The last length of the cutting oil line on a gear shaper has to reach out beside the cutter and pour straight down. It slides in a straight holder whose 18.25 mm socket runs from 105 to 185 mm from the centre of a swivel joint, and a set screw locks it there; the oil should fall 407 mm from that centre. The operator shifts it for each job and may lean on its end with 50 N. It passes 22 l/min of neat oil. The annual quantity is 40.

Standard 18 mm steel tube slides in the 18.25 mm socket as it is, so nothing needs machining. I take a 2.5 mm wall: the set screw would dent a thinner tube, and the 13 mm bore still passes 22 l/min at 2.8 m/s.

The tube starts 115 mm from the joint. That puts 70 mm of it in the socket and leaves 10 mm to push it in further, while it can be drawn out more.

At the far end one bend of 30 mm radius turns the tube down. The outlet lies 33 mm below the tube's axis, so only 3 mm of straight tube follow the bend, and the end stays short over the work.

Where the tube leaves the socket, 50 N at the end make 50 × 222/417 = 27 N/mm². S235 takes that and bends cold.

The model, in build123d:

```python
"""Nozzle pipe. The swivel joint's centre is the origin, the tube lies along z, and -y is down.

PIPE_KNEE and PIPE_END are places on the machine, where z is up; only the distance between them is used.
"""

from functools import cache
from build123d import *

CUT = Mode.SUBTRACT
PIPE_KNEE = Vector(378, -38, 1027)
PIPE_END = Vector(-27, -80, 1027)
PIPE_L = 165
NOZZLE_D, NOZZLE_WALL, NOZZLE_START, NOZZLE_BEND = 18, 2.5, PIPE_L - 50, (30, 33)  # radius and drop of the bend


@cache
def make_nozzle_pipe():
    reach, (r, drop) = (PIPE_END - PIPE_KNEE).length, NOZZLE_BEND
    with BuildPart() as p:
        with BuildLine(Plane.YZ) as run:
            FilletPolyline((0, NOZZLE_START), (0, reach), (-drop, reach), radius=r)
        with BuildSketch(Plane.XY.offset(NOZZLE_START)):
            Circle(NOZZLE_D / 2)
            Circle(NOZZLE_D / 2 - NOZZLE_WALL, mode=CUT)
        sweep(path=run.line)
    return p.part


result = make_nozzle_pipe()
```
